- Job: at either end of a robot's waist travel, this part takes the blow. It turns with the turntable and backs up a soft pad that runs against a fixed steel post.
- Datum: waist axis, and the turntable's top as z = 0. The turntable is 12 mm thick with a rim radius of 102.
- Post: Ø20, centred 113 mm from the axis, from z = −13 to −1. It stands on the base's collar, whose fixed flat top at z = −13 runs on under the whole part.
- Pad: 12 mm thick, lying between z = −12 and 0 outside the rim. It is one piece with a block on each side, joined by a strap about 3.5 mm thick along the rim. Each block needs a firm face behind it.
- Turntable: M6 threads at (−80, ±14); two Ø6 dowels at (−93, ±15), standing 8.5 mm up.
- Load: 6.2 kN along the circle, either way, in a rare overrun.
- Room: the shoulder begins at x = −67, another block at y = −29, and nothing may pass a radius of 126.
- Quantity: 600 a year.

All of the 6.2 kN arrives below the turntable's top, so the part is a plate with a web hanging from it. The web is 16 mm long, 12 thick and 12 deep. It stands between the pad's two blocks and leaves 4 mm to the rim for the strap. With the force at mid-depth, bending at its root is 6,200 × 6 / (16 × 12² / 6) = 97 MPa, or about 102 with its corners rounded, well within 6061-T6.

The plate is 9 mm thick and passes 1 mm above the post. The load acts 20 mm outside the dowels, so each takes 3.1 kN directly and 6,200 × 20 / 30 = 4.1 kN from the moment, 5.2 kN together. Over 6 × 8.5 mm that bears at about 100 MPa.

The dowel holes are reamed to 6.03, so the part slips over both pins. Two M6 screws, their heads partly sunk, hold it down. It is milled from a block, as there are few features and no shape that calls for a casting.

The model, in CadQuery:

```python
"""Waist striker. Its web carries the pad that meets the post on the collar at both ends of the waist's travel."""

import cadquery as cq

SLIP = 0.03  # added to the dowel holes, over the pins' 6 mm
CLEAR = {3: 3.4, 4: 4.5, 5: 5.5, 6: 6.6, 8: 9}
STOP_PAD_R = 3
STRIKER_X, STRIKER_STEP, STRIKER_W, STRIKER_UP, STRIKER_DOWN, STRIKER_R = (-122, -71), -106, 45, 9, 12, 3
STRIKER_WEB = 12  # stands in the notch of the pad
STRIKER_SCREWS, STRIKER_DOWELS, STRIKER_TAPER_X = [(-80, -14), (-80, 14)], [(-93, -15), (-93, 15)], -100


def striker_outline():
    rear, front = STRIKER_X
    half = [(rear, STRIKER_WEB / 2 + 2), (STRIKER_TAPER_X, STRIKER_W / 2), (front, STRIKER_W / 2)]
    return cq.Workplane("XY").polyline([(x, -y) for x, y in half] + half[::-1]).close()


def striker_web():
    rear = STRIKER_X[0]
    return (
        cq.Workplane("XY", origin=(rear, 0, -STRIKER_DOWN))
        .box(STRIKER_STEP - rear, STRIKER_WEB, STRIKER_DOWN, centered=(False, True, False))
        .edges("|Z and <X").fillet(1)
        .edges("|Z and >X").fillet(STOP_PAD_R)
    )


block = striker_outline().extrude(STRIKER_UP).edges("|Z").fillet(STRIKER_R).union(striker_web())

# screw holes and screw heads
block = (
    block.faces(">Z").workplane(origin=(0, 0, STRIKER_UP))
    .pushPoints(STRIKER_SCREWS)
    .cboreHole(CLEAR[6], 11, 4)
)

# dowel holes
block = (
    block.faces(">Z").workplane(origin=(0, 0, STRIKER_UP))
    .pushPoints(STRIKER_DOWELS)
    .hole(6 + SLIP)  # an oversize reamer: it slips over both dowels
)

result = block
```
